- Toothed-belt pulley for a robot's wrist drives; five per robot, 2000 a year.
- Belts: HTD 5M, 12 mm wide. Two drives run 1:1, with a 560 mm belt at 200 mm centres and a 700 mm belt at 270 mm. The third drives a 40-tooth pulley.
- Shafts: 14 mm, 5 mm key, 15 mm long beyond a shoulder, M5 thread in the end. At one shaft a bearing's inner ring, about 20 mm across, forms the shoulder, and fixed parts lie level with it further out.
- A separate 56 mm disc is screwed to the shaft's end to hold the pulley.
- The belt goes on after the pulley is on its shaft; the motor can slide only 5 mm.
- 5.3 N m peak, 5000 rpm, dry.

The belts fix the tooth count: (560 − 2 × 200)/5 = 32, and the 700 mm belt gives the same.

A belt can't be lifted over two flanges with so little slide. I give the pulley one 56 mm flange and leave the other end open. On the driven shafts the belt slides on from there, and the end disc then becomes the second flange.

The pulley is 16 mm long, 1 mm more than the shaft, so the disc clamps it and not the shaft. The teeth take 13.5 mm of that. An 18 mm boss, 1 mm high, lifts the flange off the fixed parts beside the shoulder. A 22 mm boss would reach 1 mm past the bearing's inner ring all round and could rub on that bearing's seal. At 18 mm it ends 1 mm inside the ring's edge, and only the flange faces the seal, 1 mm away. The keyway cuts through the boss, which does no harm.

The belt pulls 5.3/0.0255 = 208 N, which suits light 6061. It is turned, the grooves are milled and the keyway is broached.

The model, in build123d:

```python
"""Pulley."""

import math
from types import SimpleNamespace as Sizes
from build123d import *

KEY_PLAY, KEY_ROOM = 0.1, 0.3  # beside and over a key in its hub
WAYS = {"+X": (1, 0, 0), "-X": (-1, 0, 0), "+Y": (0, 1, 0), "-Y": (0, -1, 0), "+Z": (0, 0, 1), "-Z": (0, 0, -1)}
CENTRE = (0, 0)


def polar(r, angle, about=CENTRE):
    return (about[0] + r * math.cos(math.radians(angle)), about[1] + r * math.sin(math.radians(angle)))


def corners(wide, high, about=CENTRE, r=0):
    """A rectangle's corners, rounded by r (chamfered, if negative)."""
    return [(about[0] + i * wide / 2, about[1] + j * high / 2, *([r] if r else [])) for i, j in ((-1, -1), (1, -1), (1, 1), (-1, 1))]


FRAME_60 = dict(flange=60, plate=7, body=60, spigot=50, pilot=3, pcd=70, screw=5, shaft=14, out=30, collar=4, key=5, end=5, rotor=30, cap=0)
PULLEY = Sizes(teeth=32, d=49.8, boss=1, hub=24, flange=56, rim=1.5, long=16, cap=3, spacer=11)
GROOVE = Sizes(bottom=1.6, tip=0.5, deep=2.2)  # radii and depth of the HTD 5M form
BEVEL = Sizes(mouth=30, bearing=39, far=59, seat=68, end=83, collar=20)
WRIST_SHAFT, WRIST_KEY = FRAME_60["shaft"], FRAME_60["key"]
TEETH_FROM = PULLEY.boss + PULLEY.rim
# The boss ends inside the edge of the bearing's inner ring, clear of the seal
PULLEY_TURNED = [(WRIST_SHAFT / 2, 0, -0.5), (BEVEL.collar / 2 - 1, 0), (BEVEL.collar / 2 - 1, PULLEY.boss), (PULLEY.flange / 2, PULLEY.boss), (PULLEY.flange / 2, TEETH_FROM),
                 (PULLEY.d / 2, TEETH_FROM), (PULLEY.d / 2, PULLEY.long), (WRIST_SHAFT / 2, PULLEY.long, -0.5)]


def point(way, at, spot=CENTRE):
    u, v = spot[:2]
    return Vector({"X": (at, u, v), "Y": (u, at, v), "Z": (u, v, at)}[way[1]])


def shape(outline, place):
    """A face through corners (u, v); a third number rounds the corner, or chamfers it if negative."""
    turns = []
    for before, corner, after in zip(outline[-1:] + outline[:-1], outline, outline[1:] + outline[:1]):
        p, r = place(corner), corner[2] if len(corner) > 2 else 0
        a, b = (place(before) - p).normalized(), (place(after) - p).normalized()
        half = math.radians(a.get_angle(b)) / 2
        back = r / math.tan(half) if r > 0 else -r
        turns.append((p + a * back, p + (a + b).normalized() * (r / math.sin(half) - r) if r > 0 else None, p + b * back))
    edges = []
    for (start, middle, end), (following, _, _) in zip(turns, turns[1:] + turns[:1]):
        if (end - start).length > 1e-6:
            edges.append(Edge.make_line(start, end) if middle is None else Edge.make_three_point_arc(start, middle, end))
        if (following - end).length > 1e-6:
            edges.append(Edge.make_line(end, following))
    return Face(Wire(edges))


def sketch(outline, way="+Z", at=0):
    """An outline laid on a level, facing way."""
    face = shape(outline, lambda c: point(way, at, c))
    return face if face.normal_at().dot(Vector(WAYS[way])) > 0 else -face


def spin(profile, way="+Z", spot=CENTRE, mode=Mode.ADD):
    """Revolves a half section of (radius, level) about an axis."""
    revolve(shape(profile, lambda c: point(way, c[1], (spot[0] + c[0], spot[1]))), Axis(point(way, 0, spot), WAYS[way]), mode=mode)


def key_top(shaft, key):
    return shaft / 2 + key / 2 - 0.5


def keyway(shaft, key, start, end):
    """A DIN 6885 keyway on +x, in a hub."""
    deep = key_top(shaft, key) + KEY_ROOM
    extrude(sketch(corners(deep, key + KEY_PLAY, (deep / 2, 0)), at=start), end - start, mode=Mode.SUBTRACT)


def groove_form(pulley):
    """Half of a groove on +x: the centres of its bottom and of its tip, where these arcs meet, and where the tip runs into the rim."""
    bottom, tip, apart = pulley.d / 2 - GROOVE.deep + GROOVE.bottom, pulley.d / 2 - GROOVE.tip, GROOVE.bottom + GROOVE.tip
    angle = math.degrees(math.acos((bottom ** 2 + tip ** 2 - apart ** 2) / (2 * bottom * tip)))
    centres = Vector(bottom, 0), Vector(*polar(tip, angle))
    return *centres, centres[0] + (centres[1] - centres[0]) * (GROOVE.bottom / apart), Vector(*polar(pulley.d / 2, angle))


def belt_grooves(pulley, start):
    bottom, _, meet, rim = groove_form(pulley)
    other = lambda p: Vector(p.X, -p.Y)
    with BuildSketch(Plane.XY.offset(start), mode=Mode.PRIVATE) as grooves:
        with BuildLine():
            floor = ThreePointArc(other(meet), bottom - (GROOVE.bottom, 0), meet)
            TangentArc(meet, rim, tangent=floor % 1)
            TangentArc(other(meet), other(rim), tangent=-(floor % 0))
            Polyline(rim, rim + (1, 0), other(rim) + (1, 0), other(rim))
        make_face()
    extrude([grooves.sketch.face().rotate(Axis.Z, 360 * k / pulley.teeth) for k in range(pulley.teeth)], pulley.long - start, dir=WAYS["+Z"], mode=Mode.SUBTRACT)


with BuildPart() as pulley:
    spin(PULLEY_TURNED)
    keyway(WRIST_SHAFT, WRIST_KEY, 0, PULLEY.long)
    belt_grooves(PULLEY, TEETH_FROM)

result = pulley.part
```
